- Closes the battery bay in the underside of a floor robot. The owner may change the pack once in some years, with a household tool.
- Bay opening: 77 mm wide, 70.4 long. The bay's walls are 2 thick, the robot's floor around them 2.5.
- Free floor beyond the opening: 2.3 ahead, 1.5 behind, 10 at the middle of each side.
- The pack weighs 195 g and lies on this part, pushed down by a soft foam pad. It is 75.1 wide, and its side edges are rounded to a radius of 9.
- Nothing may catch on carpet, and the pack must not rattle.
- 50,000 a year.

Front and back leave almost no floor to rest on, so the plate overlaps the opening by only 1.2 mm all round. That is enough, as the bay's 2 mm walls stand right above this edge. The fastening goes where there is room: an ear on each side, with a hole for a 2.2 mm screw, 88.4 mm apart.

The load is 2 N of battery and a light push from the foam, so a flat plate of 1.5 mm will do. It lies in a recess of the same depth, flush with the floor, so carpet meets only the two rounded screw heads, 1.8 mm high.

Without ribs the mould is two plain plates. I feed it on the inner face, level with an ear and 3 mm inside the opening's side edge. A gate stub outside could catch on carpet, and one further in would press on the cells; here the pack's rounded edge stays at least 1.6 mm above the plate, and the stub is no higher than 0.7. PC-ABS stands up to knocks on sills.

The model, in CadQuery:

```python
"""Battery door, placed as in the robot: the ground is z = 0, ahead is -y, and the outer face looks down at z = 10."""

import cadquery as cq

SMALL_CLEAR = 2.4
FLOOR_Z = 10
BAY = (-38.5, 38.5, -86.4, -16)
DOOR_T, DOOR_LAP, DOOR_SCREWS = 1.5, 1.2, [(-44.2, -52), (44.2, -52)]

x0, x1, y0, y1 = BAY
(left, screw_y), (right, _) = DOOR_SCREWS

door = (
    cq.Workplane("XY", origin=(0, 0, FLOOR_Z))
    .pushPoints([((x0 + x1) / 2, (y0 + y1) / 2)])
    .rect(x1 - x0 + 2 * DOOR_LAP, y1 - y0 + 2 * DOOR_LAP)
    .extrude(DOOR_T)
    .edges("|Z")
    .fillet(3)
    .pushPoints([((left + right) / 2, screw_y)])
    .slot2D(right - left + 2 * 3.6, 2 * 3.6)
    .extrude(DOOR_T)
    .pushPoints(DOOR_SCREWS)
    .circle(SMALL_CLEAR / 2)
    .cutBlind(DOOR_T)
)

result = door
```
